This member closes the rear edge of a heavy transfer cart's deck frame; 60 are needed a year. It fills the 1,944 mm between two corner posts and the 150 mm between the deck's underside and the skirt, and is welded to the deck and to two main beams whose inner faces are 980 mm apart. A 4.5 t casting may be set down on the deck's edge midway between them. From the member's middle, an obstacle switch sits 9 mm up: its plug needs a 25 mm passage, with M4 screws 19 mm to each side. Two brake-release pulls with M16x1.5 necks, 16 mm long, sit 330 mm to each side at mid-height. All three are mounted from outside, and their cables leave inward.

The edge must carry 44 kN at the middle of a 980 mm span, which is 10.8 kN m. It must also offer a flat upright face for the switch and pulls, with open room behind for their cables. A channel with its web outward does both, where a closed box would bury the cable ends. At 150 by 75 mm with 9 mm walls, its section modulus is 113 cm³, so the stress is 96 N/mm² without counting the deck. S235 is enough, and it welds readily.

At 60 a year, stock sawn to 1,944 mm needs only drilling and tapping. Rolled 150 by 75 mm channel with a 9 mm web has tapered flanges, 12.5 mm thick on average, where the part is drawn with an even 9 mm; they add strength and fit the same space. The 9 mm web holds six turns of the M16x1.5 necks directly, so no nuts are needed inside. The M4 holes are tapped in the same web.

The part in OpenSCAD (millimetres):

```openscad
// Rear channel, lying on its web: x runs along it, y is up from mid-height, z is inward from the web's outer face.

$fn = 96;

WIDTH = 2100;
HEIGHT = 800;
DECK_T = 10;
GRID_H = 150;
GRID_TOP = HEIGHT - DECK_T;
GRID_MID = GRID_TOP - GRID_H / 2;
POST_REACH = 78;
END_RUN = WIDTH - 2 * POST_REACH;
CHANNEL_W = 75;
CHANNEL_T = 9;
SENSOR_Z = 724;
SENSOR_HOLE_D = 25;
SENSOR_SCREWS = [[-19, 0], [19, 0]];
PULL_Y = 330;
PULL_NECK_D = 16;
eps = 0.1;

module edge_channel(length) {
    rotate([90, 0, 90])
        linear_extrude(length, center = true)
            difference() {
                translate([-GRID_H / 2, 0])
                    square([GRID_H, CHANNEL_W]);
                translate([-GRID_H / 2 + CHANNEL_T, CHANNEL_T])
                    square([GRID_H - 2 * CHANNEL_T, CHANNEL_W]);
            }
}

module web_hole(d) {
    translate([0, 0, -eps])
        cylinder(h = CHANNEL_T + 2 * eps, d = d);
}

module front_channel() {
    difference() {
        edge_channel(END_RUN);
        translate([0, SENSOR_Z - GRID_MID, 0]) {
            web_hole(SENSOR_HOLE_D);
            for (p = SENSOR_SCREWS)
                translate(p)
                    web_hole(4);  // M4
        }
    }
}

difference() {
    front_channel();
    for (x = [-PULL_Y, PULL_Y])
        translate([x, 0, 0])
            web_hole(PULL_NECK_D);  // M16x1.5, for the brake release pulls
}
```
